The iron core of a dry-type transformer hangs on the tube-shaped formers inside its coils. This part lies between the core's upper yoke and the tops of two neighbouring formers, and screens the yoke from the 10 kV coils below.

- Datum: one limb's middle. The next limb is 540 mm along; everything repeats there, mirrored.
- Yoke: underside flat from 119 to 421 mm along, rounded into the limbs beyond that, and 290 mm deep.
- Formers: 5 mm walls round each limb. The outer faces lie 126 mm along and 161 mm to front and rear.
- Space between yoke and formers: 3 mm.
- Limbs: 145 mm to front and rear of the middle. They are laced in with this part already lying there, and need 5 mm of play or more.
- Steel ties pass up the front and rear of each limb; keep 46 mm either side of its middle free.
- Load: 4 kN of core, doubled in a snatch lift.
- Insulation class F; dust and damp.
- 300 a year.

The board is squeezed between iron and former, stays hot, and must insulate. Glass-epoxy laminate does all three, but it must be grade G11: class F asks for 155 °C, and the common G10 is good for only 130 °C. It is routed from 3 mm sheet, which fills the space. At 300 a year no tool is needed.

One plate covers the whole underside of the yoke, so there is no joint in the screen between the limbs. It is 322 mm deep, flush with the formers' outer faces.

The full-width part runs from 119 to 421 mm, where the yoke is flat; a wider one would ride up on the rounded corners. The core's weight goes through the strips above the two former walls. In a snatch lift each takes 4 kN on 5 x 290 mm, or 2.8 MPa.

At each corner a horn, 8 mm wide and 73 mm long, reaches round the limb on top of the former's wall. The horns keep 8 mm from the limb, so the loops can be laced in, and stop 46 mm from its middle to let the ties pass. Their inner corners have a 4 mm radius.

The model, in build123d:

```python
"""Wide window board."""

from build123d import *

TIE_PLATE_W = 80
TIE_LINER_RIM = 3
TIE_PLAY = 3
TIE_ROOM = TIE_PLATE_W / 2 + TIE_LINER_RIM + TIE_PLAY  # boards end so far from a limb's middle
PITCH = 540
RIBBON, EDGE_COAT, BUILD, LOOP_GAP, ROW_GAP, WINDOW_R = 142, 1, 108, 10, 2, 6
LOOP_W = RIBBON + 2 * EDGE_COAT  # as finished; up to 146 fits
IRON_X, IRON_Y = BUILD + LOOP_GAP / 2, LOOP_W + ROW_GAP / 2
LIMB_Y = 150
BOARD_T = 3
BOARD_PLAY = 8
BOARD_R = 4
FORMER = (6, 11)
BOARD_Y = LIMB_Y + FORMER[1]
end = PITCH - TIE_ROOM
deep = 2 * BOARD_Y

with BuildPart() as piece:
    with BuildSketch():
        with Locations((TIE_ROOM, -BOARD_Y)):
            Rectangle(end - TIE_ROOM, deep, align=Align.MIN)
        with Locations((0, 0), (PITCH, 0)):
            RectangleRounded(2 * (IRON_X + WINDOW_R), 2 * (IRON_Y + BOARD_PLAY), BOARD_R, mode=Mode.SUBTRACT)
    extrude(amount=BOARD_T)

result = piece.part
```
